Each end of a small servo motor's stator core needs a piece that keeps the winding off the steel and in its place. The core has a 28.5 mm bore and six teeth 6.5 mm wide, with slots reaching out to radius 21 mm and three 2 mm holes at radius 22.2 mm, 120° apart, over teeth. Paper liners 0.25 mm thick line the slots and stand 2.5 mm out of the core at each end. Each tooth gets 145 turns of 0.315 mm wire, lying between radii 16.1 and 20.5 mm and 4.5 mm high. The supply is 460 V and the winding runs at about 140 °C, potted in epoxy. At one end a ring-shaped board, 47 mm outside, must sit clear of thermal switches that reach 10.2 mm above the core; it has 1.7 mm holes at radius 22 mm, in line with the core's. The core, 49 mm outside, is shrunk into its housing, whose bore narrows to 48 mm round the front end piece. With two per motor, 8,000 are used a year.

Heat, voltage and thin walls point to PPS with 40% glass, injection moulded. One shape serves both ends.

A plate 2.5 mm thick follows the core's teeth and slots and keeps the end turns that far from the steel. In the slots only the 0.25 mm liners part wire and steel; they run on through the plate to its top. On it, six curved horns at the bore side, 7.8 mm above the core, stop the turns from sliding inward; the winding's top is at 7 mm. A ring-shaped fence outside holds them in and rises to 10.5 mm, so the board on top clears the switches. Three 1.4 mm pegs locate the board, and three 1.75 mm pins, 2 mm long, enter the core's holes.

The mould parts at the core face, and the fence and horns have about 1° of draft. The gate lies on a flat sunk 0.5 mm into the 46.6 mm rim, so that its stub cannot catch in the housing's bore.

CAD program (FreeCAD, mm):

```python
"""End insulator."""

import FreeCAD as App
import Part
from FreeCAD import Vector
from math import cos, radians, sin, tan

STATOR_BORE = 28.5
TEETH, TOOTH_W, TOOTH_ROOT, TOOTH_NECK, TIP_R, SLOT_MOUTH = 6, 6.5, 20.6, 15.4, 15, 2.2
SLOT_APEX, SLOT_BACK_R, SLOT_CORNER_R, FIRST_TOOTH = 22.3, 17, 0.8, 30
STACK_HOLE_R = 22.2
STACK_HOLE_D = 2
PLATE_OD, PLATE_ID, PLATE_T, FENCE_R, FENCE_T, FENCE_H = 46.6, 29.2, 2.5, 22, 1.4, 10.5  # 2.5 from end turns to stack under resin, where 460 V asks 1.3
HORN_R, HORN_T, HORN_ARC, HORN_H, PEG_D, PEG_H, PIN_L, MOULD_PLAY = 15.25, 1.2, 26, 7.8, 1.4, 2.2, 2, 0.25
GATE_FLAT = PLATE_OD / 2 - 0.5                       # sinks the gate's vestige in the insulator's rim, clear of the housing's bore
COIL_IN_R = 16.1
UP, DOWN = Vector(0, 0, 1), Vector(0, 0, -1)


def polar(r, angle):
    return r * cos(radians(angle)), r * sin(radians(angle))


STACK_HOLES = [polar(STACK_HOLE_R, 90 + 120 * k) for k in range(3)]
PEGS = [polar(FENCE_R, 90 + 120 * k) for k in range(3)]


def tapered_pegs(z, d, length, taper, spots, direction=UP):
    return [Part.makeCone(d / 2, d / 2 - length * tan(radians(taper)), length, Vector(x, y, z), direction) for x, y in spots]


def sector(z, inner, outer, middle, arc):
    def at(r, angle):
        return Vector(*polar(r, angle), z)
    a, b = middle - arc / 2, middle + arc / 2
    return Part.Wire([
        Part.Arc(at(inner, a), at(inner, middle), at(inner, b)).toShape(),
        Part.LineSegment(at(inner, b), at(outer, b)).toShape(),
        Part.Arc(at(outer, b), at(outer, middle), at(outer, a)).toShape(),
        Part.LineSegment(at(outer, a), at(inner, a)).toShape(),
    ])


def rounded_outline(corners):
    """A closed outline through (x, y, corner radius)."""
    points = [Vector(x, y, 0) for x, y, _ in corners]
    bends = []
    for i, (x, y, radius) in enumerate(corners):
        p = points[i]
        if radius:
            back = (points[i - 1] - p).normalize()
            ahead = (points[(i + 1) % len(points)] - p).normalize()
            half = back.getAngle(ahead) / 2
            reach = radius / tan(half)
            middle = p + (back + ahead).normalize() * (radius / sin(half) - radius)
            bends.append((p + back * reach, middle, p + ahead * reach))
        else:
            bends.append((p, None, p))
    edges = []
    for i, (start, middle, end) in enumerate(bends):
        edges.append(Part.LineSegment(bends[i - 1][2], start).toShape())
        if middle is not None:
            edges.append(Part.Arc(start, middle, end).toShape())
    return Part.Wire(edges)


def slot_corners():
    """Corners (x, y, radius) of the slot on the X axis, from its mouth in the bore round and back."""
    def beside_tooth(along):
        a = radians(180 / TEETH)
        return along * cos(a) + TOOTH_W / 2 * sin(a), along * sin(a) - TOOTH_W / 2 * cos(a)
    upper = [(*beside_tooth(TOOTH_ROOT), SLOT_CORNER_R), (*beside_tooth(TOOTH_NECK), 0.5), (TIP_R, SLOT_MOUTH / 2, 0), (STATOR_BORE / 2 - 1, SLOT_MOUTH / 2, 0)]
    return [(x, -y, r) for x, y, r in upper[::-1]] + [(SLOT_APEX, 0, SLOT_BACK_R)] + upper


def toothed_ring(outside, bore, thickness):
    ring = Part.makeCylinder(outside / 2, thickness).cut(Part.makeCylinder(bore / 2, thickness))
    slot = Part.Face(rounded_outline(slot_corners())).extrude(UP * thickness)
    for k in range(TEETH):
        ring = ring.cut(slot.rotated(Vector(0, 0, 0), UP, 360 / TEETH * k))
    return ring


def make_end_insulator():
    plate = toothed_ring(PLATE_OD, PLATE_ID, PLATE_T)
    plate = plate.cut(Part.makeBox(PLATE_OD, PLATE_OD, PLATE_T, Vector(GATE_FLAT, -PLATE_OD / 2, 0)))
    for k in range(TEETH):
        plate = plate.cut(Part.Face(sector(0, PLATE_ID / 2 - 1, COIL_IN_R + 1, 60 * k, 59 - HORN_ARC)).extrude(UP * PLATE_T))
    plate = plate.removeSplitter()

    height = FENCE_H - PLATE_T
    lean = height * tan(radians(1))
    inner, outer = FENCE_R - FENCE_T / 2, FENCE_R + FENCE_T / 2
    base = Vector(0, 0, PLATE_T)
    fence = Part.makeCone(outer, outer - lean, height, base).cut(Part.makeCone(inner, inner + lean, height, base))

    horns = []
    for k in range(TEETH):
        horns.append(Part.makeLoft([sector(z, HORN_R - t / 2, HORN_R + t / 2, FIRST_TOOTH + 60 * k, arc) for z, t, arc in ((PLATE_T, HORN_T, HORN_ARC), (HORN_H, HORN_T - 0.2, HORN_ARC - 1))], True, True))

    insulator = plate.fuse(fence).removeSplitter()
    insulator = insulator.multiFuse(horns).removeSplitter()
    insulator = insulator.multiFuse(tapered_pegs(PLATE_T, PEG_D + 0.9, height, 1, PEGS)).removeSplitter()
    insulator = insulator.multiFuse(tapered_pegs(FENCE_H, PEG_D, PEG_H, 1, PEGS)).removeSplitter()
    insulator = insulator.multiFuse(tapered_pegs(0, STACK_HOLE_D - MOULD_PLAY, PIN_L, 2, STACK_HOLES, DOWN))
    return insulator.removeSplitter()


result = make_end_insulator()
Part.show(result)
```
